We need a removable cover for a service hatch in the floor of a printer's heated chamber. Below it lie the mains electrics; above it the air reaches 70 °C and scraps of plastic fall.

Take the middle of the hatch as datum. The opening is 300 × 198 mm with 8 mm corner radii, in a flat steel floor, which is earthed. Six M3 threads surround it, at x = −157, 0 and 157 mm and y = ±106 mm. Fixed flanges leave room for a cover 332 mm long, and on one long side a cable clip begins 113 mm from the middle.

It carries no working load, only a hand during service. It must lie low, because the bed comes down over it, and it must need a tool to remove. We build 400 printers a year with two hatches each, so 800 covers.

The cover has to close a 300 × 198 mm hatch, keep fingers from the mains and stay low. A flat sheet does all three, so there is nothing to fold.

It is 1 mm steel, laser-cut and powder-coated. With no working load, six screws round the rim are enough to hold so thin a sheet down. The outline is 328 × 226 mm, which laps the floor by 14 mm on every side and ends where the cable clip begins. The screw holes lie in the middle of that lap, 7 mm from the cover's edge and 7 mm from the hatch.

The holes are 3.4 mm for M3, which leaves play for the spread of six threads. The corners have a 6 mm radius, so that no sharp point meets a hand when the cover is lifted out.

The powder coat would insulate the cover from the floor, and a loose mains wire could then make it live. So the two middle screws, at x = 0, each get a toothed washer under the head, which cuts through the coat and earths the cover through screw and thread. They must go back in whenever the cover has been off.

CAD program (CadQuery, mm):

```python
"""Deck. The cover of a service hatch in the chamber's floor."""

import cadquery as cq

LIGHT_SHEET = 1
CLEAR = {2: 2.4, 3: 3.4, 4: 4.5, 5: 5.5}
SIDES = (-1, 1)  # toward -y and +y
DECK = (328, 226)
DECK_LAP = 14
DECK_HOLES = [(i * (DECK[0] - DECK_LAP) / 2, j * (DECK[1] - DECK_LAP) / 2) for i in (-1, 0, 1) for j in SIDES]

deck = (
    cq.Workplane("XY")
    .rect(*DECK)
    .extrude(LIGHT_SHEET)
    .edges("|Z")
    .fillet(6)
    .cut(cq.Workplane("XY").pushPoints(DECK_HOLES).circle(CLEAR[3] / 2).extrude(LIGHT_SHEET))
)

result = deck
```
